Frame the 12 inch touch display of a laboratory instrument and close the front of its case. All positions are from the centre of the screen.
- Display: a body 272 x 176 mm and 8 mm thick, with a raised glass of 260.4 x 162.4 mm standing 2.6 mm proud. It weighs 0.62 kg and hangs on this part alone.
- Case: an open box 300 x 204 mm outside, with 15 mm corners and 2.5 mm walls. Its floor lies 22.5 mm behind the rim and has four 4 mm holes, 282 x 140 mm apart, for screws from behind.
- A finger presses on the glass with 5 N.
- No screws at the front, and no edge that catches a glove.
- Wiped with ethanol; it carries no solvent.
- 1,000 a year.

The display is glued to the back of the frame, so the material must take adhesive and stay flat. ABS does both; PP would need a primer. Splashes of acetone would mark it, but this part carries no solvent.

The frame is 3 mm thick with a 261 x 163 mm window, 0.3 mm clear of the glass on each side. The glass then lies 0.4 mm below the front, protected from knocks. Around the window the display's body overlaps the frame by 5.5 to 6.5 mm, about 5,300 mm² for glue. A 5 N touch and the display's 6 N pull on it with only 11/5,300 = 0.002 N/mm².

Four bosses, 22.5 mm long, reach the case's floor and take tapping screws from behind, so the front shows none. They clear the display's sides by 1.4 mm.

Moulding makes frame and bosses together. The outer front edge is rounded to 2 mm, and the gate is at the lower edge. The window's front edge stands 0.4 mm above the glass, and if it were square, a glove that slides off the screen could catch on it. It is rounded to 0.5 mm, which takes in the whole step.

CAD program (FreeCAD, mm):

```python
"""Bezel. x and y are from the centre of the screen; z = 0 is the outside of the case's back, 28 mm behind the bezel's front."""

import FreeCAD as App
import Part
from FreeCAD import Vector

WALL = 2.5
SCREEN_W = 300
SCREEN_H = 204
SCREEN_T = 28
VIEW_W = 261
VIEW_H = 163
BEZEL_T = 3
RIM_Z = SCREEN_T - BEZEL_T


def grid(dx, dy, z=0):
    return [Vector(x * dx / 2, y * dy / 2, z) for x in (-1, 1) for y in (-1, 1)]


BEZEL_SCREWS = grid(282, 140)


def centred(w, h, r):
    """A plate of the bezel's thickness, with its upright edges rounded."""
    plate = Part.makeBox(w, h, BEZEL_T, Vector(-w / 2, -h / 2, RIM_Z))
    uprights = [e for e in plate.Edges if e.BoundBox.ZLength > BEZEL_T / 2]
    return plate.makeFillet(r, uprights)


def screw_bosses(body, places, height, depth):
    """Moulded bosses that end at the places, with drafted pilot holes for the tapping screws."""
    bosses = [Part.makeCone(3.3, 3.3 + height / 70, height, place) for place in places]
    pilots = [Part.makeCone(1.4, 1.4 - depth / 100, depth, place) for place in places]
    return body.multiFuse(bosses).removeSplitter().cut(pilots)


part = centred(SCREEN_W, SCREEN_H, 15)
part = part.makeFillet(2, [e for e in part.Edges if e.CenterOfMass.z > SCREEN_T - 0.01])
part = part.cut(centred(VIEW_W, VIEW_H, 1))
front = [e for e in part.Edges if e.CenterOfMass.z > SCREEN_T - 0.01]
window = [e for e in front if abs(e.CenterOfMass.x) < VIEW_W / 2 + 1 and abs(e.CenterOfMass.y) < VIEW_H / 2 + 1]
part = part.makeFillet(0.5, window)  # gloves slide over this edge
part = screw_bosses(part, [p + Vector(0, 0, WALL) for p in BEZEL_SCREWS], RIM_Z - WALL, RIM_Z - WALL)

result = part
Part.show(result)
```
